Each rotor pod of a small drone is closed from above by this part, which also supports the rotor drive. x = 0 is the rotor axis, with the motor at x −9.45; heights z are from the belly plane.

Requirements:
- Sit on the pod's rim at z 23.5, a drop shape round circles of 11.7 mm radius (rotor) and 6.3 mm (motor).
- Use the arm's two holes for 1.4 mm screws, driven from below at (−8.2, ±7.9), on shelves at z 17.7.
- Hold a bronze bush, 3 mm outside and 3 mm long, with its 4 × 0.6 mm flange on z 39.4. The propeller's hub turns above z 40.2.
- Carry the gear carrier, whose 4.15 mm bore opens at z 20.3 and ends at z 17.9. It pushes up with the rotor's 0.7 N.
- Steady the tail of the 8.5 mm motor, which ends at z 31.9 with its leads on top, and let it cool.
- 400,000 a year.

Bush, carrier and motor all hang from this one piece, so the whole drive can be built on it before it goes into the arm. It is moulded in ABS, with 1.0 mm walls and a 1.1 mm roof at z 35.5. That leaves 2.5 mm above the motor for its leads.

A hollow spindle runs down the rotor axis. Its top holds the bush on four pointed ribs, which crush by 0.09 mm on the diameter and spare the boss from hoop strain. Its lower end is a 4.2 mm spigot, 0.05 mm tight in the carrier, and its end face takes the thrust. Two core pins meet inside the spindle, so each stays short.

Two 3.4 mm legs reach down to the arm's shelves and take the screws. The motor's tail touches only three ribs, over 2.8 mm, so air can pass round it. Three windows in the roof and two slots beside the motor open the pod to the air.

CAD program (FreeCAD, mm):

```python
"""Pod cap."""

import math
import FreeCAD as App
import Part
from FreeCAD import Vector

WALL = 1.0
DRAFT = 1.0
RIB_DRAFT = 0.6
BOSS_DRAFT = 0.75
CAP_WALL = 1.0
CAP_ROOF = 1.1
SHUT_OFF = 3  # lean of the edges at which the halves of a mould shut on each other
BODY_SCREW, ARM_SCREW = 1.7, 1.4  # thread-forming
PILOT = {BODY_SCREW: 1.35, ARM_SCREW: 1.1}
PLAY = 0.2  # between mouldings that turn or slide
BEAM_LOW = 13.7
BEAM_TOP = 23.5
POD_R = 11.8
LOBE_R = 6.4
CAP_TOP = 35.5
POD_TAPER = (BEAM_TOP - BEAM_LOW) * math.tan(math.radians(RIB_DRAFT))
LEG_AT = (-8.2, 7.9)
LEG_D = 3.4
LEG_LOW = 17.7
CAP_SPOKE, CAP_WINDOWS, CAP_WINDOW_R = 32, [(-102, -39), (-25, 25), (39, 102)], (3.8, 10.3)
CAP_SLOT_ANGLE, CAP_SLOT_WIDTH, CAP_SLOT_Z = 143, 1.8, 26.5
SPINDLE_D, SPINDLE_TUBE, SPINDLE_BORE, SPINDLE_TOP = 6.6, 4.7, 2.3, 39.4
MODULE = 0.3
PINION_TEETH = 9
GEAR_TEETH = 54
CENTRES = MODULE * (PINION_TEETH + GEAR_TEETH) / 2
MOTOR_D = 8.5
MOTOR_LENGTH = 20
MOTOR_Z = 11.9
MOTOR_GRIP = 2.8
MOTOR_RIB_ANGLES = (-120, 0, 120)
CARRIER_BOSS_Z = (14.5, 20.3)
SPIGOT_D = 4.2
SPIGOT_Z = 17.9
BUSH_D, BUSH_LENGTH, BUSH_FLANGE = 3, 3, (4, 0.6)
BUSH_SEAT = BUSH_LENGTH - BUSH_FLANGE[1] + PLAY
PRESS = 0.09


def polar(r, angle, z, about=(0, 0)):
    return Vector(about[0] + r * math.cos(math.radians(angle)), about[1] + r * math.sin(math.radians(angle)), z)


def post(d, z0, z1, at=(0, 0), angle=BOSS_DRAFT):
    """A boss or a cored hole, d across at z0."""
    base, way, high = Vector(at[0], at[1], z0), Vector(0, 0, z1 - z0), abs(z1 - z0)
    if not angle:
        return Part.makeCylinder(d / 2, high, base, way)
    return Part.makeCone(d / 2, d / 2 - high * math.tan(math.radians(angle)), high, base, way)


def hole(d, z0, z1, at=(0, 0)):
    return post(d, z0, z1, at, 0)


def lead_in(d, z, way, size):
    """The chamfer in the mouth of a bore that runs from z up (1) or down (-1)."""
    return Part.makeCone(d / 2 + size, d / 2 - 0.1, size + 0.1, Vector(0, 0, z), Vector(0, 0, way))


def pointed(solid, size):
    """Chamfered round its bottom."""
    return solid.makeChamfer(size, [min(solid.Edges, key=lambda e: e.CenterOfMass.z)])


def lean(height):
    """How far a shut-off leans over that height."""
    return height * math.tan(math.radians(SHUT_OFF))


def polygon(*points):
    return Part.Face(Part.makePolygon([*points, points[0]]))


def rib(x, y, z0, z1, angle=RIB_DRAFT):
    """A rib or a cored pocket that spans x and y at z0."""
    inset = abs(z1 - z0) * math.tan(math.radians(angle))
    low, high = (0, inset) if z1 > z0 else (inset, 0)
    # A wedge narrows along its y, so it is stood up afterwards
    wedge = Part.makeWedge(x[0] + low, min(z0, z1), -y[1] + low, -y[1] + high, x[0] + high,
                           x[1] - low, max(z0, z1), -y[0] - low, -y[0] - high, x[1] - high)
    return wedge.rotated(Vector(0, 0, 0), Vector(1, 0, 0), 90)


def turned(shape, angle, at=(0, 0)):
    """Turned about the z axis, then moved to that place."""
    return shape.rotated(Vector(0, 0, 0), Vector(0, 0, 1), angle).translated(Vector(at[0], at[1], 0))


def span(middle, length):
    return middle - length / 2, middle + length / 2


def both_sides(shape):
    return [shape, shape.mirror(Vector(0, 0, 0), Vector(0, 1, 0))]


def sector(radii, angles, z):
    inner, outer = ([polar(r, a, z) for a in (angles[0], sum(angles) / 2, angles[1])] for r in radii)
    return Part.Face(Part.Wire([Part.Arc(*outer).toShape(), Part.makeLine(outer[2], inner[2]),
                                Part.Arc(*inner[::-1]).toShape(), Part.makeLine(inner[0], outer[0])]))


def pod(inset, z0, z1):
    """A drop, the gear's circle and the motor's, drawn from z0 to z1 and narrowing on the way."""
    a = 180 - math.degrees(math.acos((POD_R - LOBE_R) / CENTRES))
    high, motor = z1 - z0, (-CENTRES, 0)
    taper = high * math.tan(math.radians(RIB_DRAFT))
    base, up = Vector(0, 0, z0), Vector(0, 0, 1)
    gear_end = Part.makeCone(POD_R - inset, POD_R - inset - taper, high, base, up, 2 * a)
    motor_end = Part.makeCone(LOBE_R - inset, LOBE_R - inset - taper, high, base, up, 360 - 2 * a)
    # The flat-sided piece between the two round ends
    low, top = ([Vector(0, 0, z), polar(POD_R - i, a, z), polar(LOBE_R - i, a, z, motor),
                 Vector(-CENTRES, 0, z), polar(LOBE_R - i, -a, z, motor), polar(POD_R - i, -a, z)]
                for z, i in ((z0, inset), (z1, inset + taper)))
    sides = [polygon(low[k - 1], low[k], top[k], top[k - 1]) for k in range(6)]
    middle = Part.Solid(Part.Shell([polygon(*low), polygon(*top)] + sides))
    return middle.fuse([turned(gear_end, -a), turned(motor_end, a, motor)]).removeSplitter()


def ridged_bore(d, z0, z1):
    """Wider than its bush, with four pointed ribs: their tips crush, and the boss isn't strained."""
    tip = (d - PRESS) / 2
    crush_rib = polygon(Vector(tip, 0, z0), Vector(tip + 0.3, -0.45, z0), Vector(tip + 0.3, 0.45, z0)).extrude(Vector(0, 0, z1 - z0))
    return hole(d + 0.15, z0, z1).cut([turned(crush_rib, turn) for turn in range(0, 360, 90)])


def cap_slots():
    slot = rib((LOBE_R - 1.9, LOBE_R + 1), span(0, CAP_SLOT_WIDTH + lean(CAP_TOP - CAP_SLOT_Z)), CAP_TOP + 0.1, CAP_SLOT_Z, SHUT_OFF)
    return [turned(slot, angle, (-CENTRES, 0)) for angle in (CAP_SLOT_ANGLE, -CAP_SLOT_ANGLE)]


def make_pod_cap():
    """It holds the upper bush in its spindle, the gear carrier on the spindle's end, and the motor's tail."""
    motor, under, top = (-CENTRES, 0), CAP_TOP - CAP_ROOF, MOTOR_Z + MOTOR_LENGTH
    p = pod(POD_TAPER, BEAM_TOP, CAP_TOP)
    p = p.makeFillet(0.7, [e for e in p.Edges if e.CenterOfMass.z > CAP_TOP - 0.01])
    p = p.cut(pod(POD_TAPER + CAP_WALL, BEAM_TOP, under))
    p = p.cut([sector(CAP_WINDOW_R, angles, under - 0.1).extrude(Vector(0, 0, CAP_ROOF + 0.1)) for angles in CAP_WINDOWS])
    p = p.cut(cap_slots())
    p = p.fuse([post(SPINDLE_TUBE, under + 0.5, CARRIER_BOSS_Z[1] + PLAY, angle=RIB_DRAFT),
                post(SPINDLE_D, under + 0.5, SPINDLE_TOP, angle=3)])
    p = p.fuse(pointed(hole(SPIGOT_D, CARRIER_BOSS_Z[1] + PLAY, SPIGOT_Z), 0.3))
    spoke = rib((2, POD_R - 0.7), span(0, WALL), under + 0.5, CAP_SLOT_Z + 4)
    p = p.fuse([turned(spoke, angle) for angle in (CAP_SPOKE, -CAP_SPOKE)])
    p = p.fuse(both_sides(post(LEG_D, BEAM_TOP, CAP_TOP - 0.6, LEG_AT, DRAFT)))
    p = p.fuse(both_sides(pointed(post(LEG_D, BEAM_TOP, LEG_LOW, LEG_AT, DRAFT), 0.3)))
    p = p.fuse(both_sides(post(LEG_D + 0.3, under + 0.2, BEAM_TOP, LEG_AT).common(pod(POD_TAPER + CAP_WALL / 2, BEAM_TOP, CAP_TOP))))
    # Three crush ribs steady the motor's tail and leave a cooling gap; the bush's seat and screw holes
    p = p.fuse([turned(rib((3, LOBE_R - 0.6 if angle else CENTRES - 1.8), span(0, 1.1), under + 0.5, CAP_SLOT_Z), angle, motor)
                for angle in MOTOR_RIB_ANGLES]).removeSplitter()
    # Turned by 60 degrees, the seams of these cutters fall between the ribs
    p = p.cut([turned(hole(MOTOR_D - PRESS, top - MOTOR_GRIP, top), 60, motor),
               turned(post(MOTOR_D + 0.6, CAP_SLOT_Z - 0.1, top - MOTOR_GRIP, angle=7), 60, motor)])
    p = p.cut([ridged_bore(BUSH_D, SPINDLE_TOP - BUSH_SEAT, SPINDLE_TOP), lead_in(BUSH_D, SPINDLE_TOP, -1, 0.3)])
    p = p.cut([post(SPINDLE_BORE, z, (SPIGOT_Z + SPINDLE_TOP) / 2) for z in (SPIGOT_Z, SPINDLE_TOP)])
    p = p.cut(both_sides(hole(PILOT[ARM_SCREW], LEG_LOW, LEG_LOW + 5, LEG_AT)))
    return p.removeSplitter()


result = make_pod_cap()
Part.show(result)
```
